At the back of a delivery robot two pale lights tell people behind it that it is there. This piece covers one light's window and spreads the glow of a white LED module, 40 x 12 x 5 mm. The datum is the middle of the rear cover, which is 3 mm thick and bowed outward to 1,194 mm radius; from 194 mm to the side it turns into a corner of 101 mm radius. The window lies from 104 to 200 mm to one side and is 22 mm high with 6 mm corners. A thin light strip between the two windows ends 100.5 mm from the middle; it has no lamp and takes its light from this piece. Trolleys brush past, and the surface is wiped daily. One design for both sides, 400 a year.

Clear PETG, printed solid, suits 400 a year: the printed layers scatter the light, and the lamp's seat comes with the part.

The outside is a cap 1.4 mm thick that follows the cover's bow. It overlaps the window by 3 mm all round, which hides the routed edge and gives the glue a face, and it stands out only 1.5 mm. A passing trolley can catch even on that step if it is square, so the cap has a 1 mm bevel along its top, its bottom and its far end, which leaves a step of about 0.5 mm. The end beside the strip stays square with its corners, so that its full thickness passes light on; the strip stands out as far and shields it. The cap ends 0.5 mm from the strip, close enough to pass light on; how evenly the strip glows needs a trial.

A plug with 0.3 mm of play fills the window and centres the lens. Behind it a 44 x 14 mm pad ends in a flat for the LED module. Because the cover curves away, the lamp sits 6 to 12 mm behind the surface. The lens is the same above and below its middle, so it is turned over for the other side.

The model, in FreeCAD:

```python
"""Tail lens, drawn where it sits on the robot: x runs sideways from the rear cover's middle, y rearward, with the cover's outer face at y = 378 there, and z up from the lens's mid height."""

import math
import FreeCAD as App
import Part
from FreeCAD import Vector

HALF = 285  # half width at the flank
REAR, REAR_R, REAR_CORNER = 374, 1200, 97
WALL = 3  # formed covers
DISH_DEPTH = 3
FLANK_INSET = DISH_DEPTH + WALL
LENS_H = 22
LENS_RIM = 3
TAIL_BEVEL = 1  # on the cap's outer edge, so that trolleys slide over it
SKIRT = 10
TAIL_X = (104, 200)
FROM_REAR = App.Placement(Vector(0, REAR + 10, 0), App.Rotation(Vector(1, 0, 0), 90))
TAIL_END = App.Placement(Vector(198.2, 362.9, 0), App.Rotation(Vector(5, -1, 0), Vector(0, 0, -1), Vector(1, 5, 0), "ZXY"))  # touches the cap's face 5 mm from its far end


def plan(inset=0.0, rear=REAR, rear_corner=REAR_CORNER, z=0.0):
    """The body's rear corner seen from above, from the middle to the flank: bowed back, round corner."""
    half, rear, rr, corner = HALF - inset, rear - inset, REAR_R - inset, rear_corner - inset
    bow_y = rear - rr
    cx = half - corner
    cy = bow_y + math.sqrt((rr - corner) ** 2 - cx ** 2)
    turn = math.atan2(cy - bow_y, cx)
    mid = (turn + math.pi / 2) / 2
    foot = Vector(0, cy, z)
    flank = Vector(half, cy, z)
    on_corner = Vector(cx + corner * math.cos(turn / 2), cy + corner * math.sin(turn / 2), z)
    joint = Vector(rr * math.cos(turn), bow_y + rr * math.sin(turn), z)
    on_rear = Vector(rr * math.cos(mid), bow_y + rr * math.sin(mid), z)
    middle = Vector(0, rear, z)
    return Part.Wire([
        Part.LineSegment(foot, flank).toShape(),
        Part.Arc(flank, on_corner, joint).toShape(),
        Part.Arc(joint, on_rear, middle).toShape(),
        Part.LineSegment(middle, foot).toShape(),
    ])


def patch(u0, u1, v0, v1, radius):
    """A rectangle by its edges."""
    corners = (
        (u1 - radius, v1 - radius, 0),
        (u0 + radius, v1 - radius, 90),
        (u0 + radius, v0 + radius, 180),
        (u1 - radius, v0 + radius, 270),
    )
    arcs = [Part.makeCircle(radius, Vector(u, v, 0), Vector(0, 0, 1), a, a + 90) for u, v, a in corners]
    lines = [Part.makeLine(a.Vertexes[-1].Point, b.Vertexes[0].Point) for a, b in zip(arcs, arcs[1:] + arcs[:1])]
    return Part.Wire([edge for pair in zip(arcs, lines) for edge in pair])


def skirt_plan(inset, z=0.0, flare=SKIRT):
    return plan(inset + FLANK_INSET, rear=REAR + flare, rear_corner=REAR_CORNER + flare, z=z)


def band(outer, inner):
    outside, inside = [Part.Face(skirt_plan(inset, -LENS_H)).extrude(Vector(0, 0, 2 * LENS_H)) for inset in (outer, inner)]
    return outside.cut(inside)


def window(grow):
    outline = patch(TAIL_X[0] - grow, TAIL_X[1] + grow, -LENS_H / 2 - grow, LENS_H / 2 + grow, 6 + grow)
    return Part.Face(outline.transformed(FROM_REAR.toMatrix())).extrude(Vector(0, -50, 0))


cap = band(-1.5, -0.1).common(window(LENS_RIM))
high = LENS_H / 2 + LENS_RIM
# Two tapered bodies bevel the cap: the first its top and bottom, the second its far end with the corners. The end beside the strip stays square.
cap = cap.common(Part.makeLoft([skirt_plan(abs(z) - high + TAIL_BEVEL - 1.5, z) for z in (-high - 1, 0, high + 1)], True, True))
sections = []
for g in (11, -2):
    place = TAIL_END * App.Placement(Vector(0, 0, -TAIL_BEVEL - g), App.Rotation())
    sections.append(patch(-150, 5 + g, -high - g, high + g, 6 + LENS_RIM + g).transformed(place.toMatrix()))
cap = cap.common(Part.makeLoft(sections, True, True))

plug = band(-0.1, WALL).common(window(-0.3))
lamp = Part.makeBox(44, 30, 14, Vector(sum(TAIL_X) / 2 - 22, REAR - 15, -7)).common(band(1, 40))

result = cap.fuse(plug).fuse(lamp).removeSplitter()
Part.show(result)
```
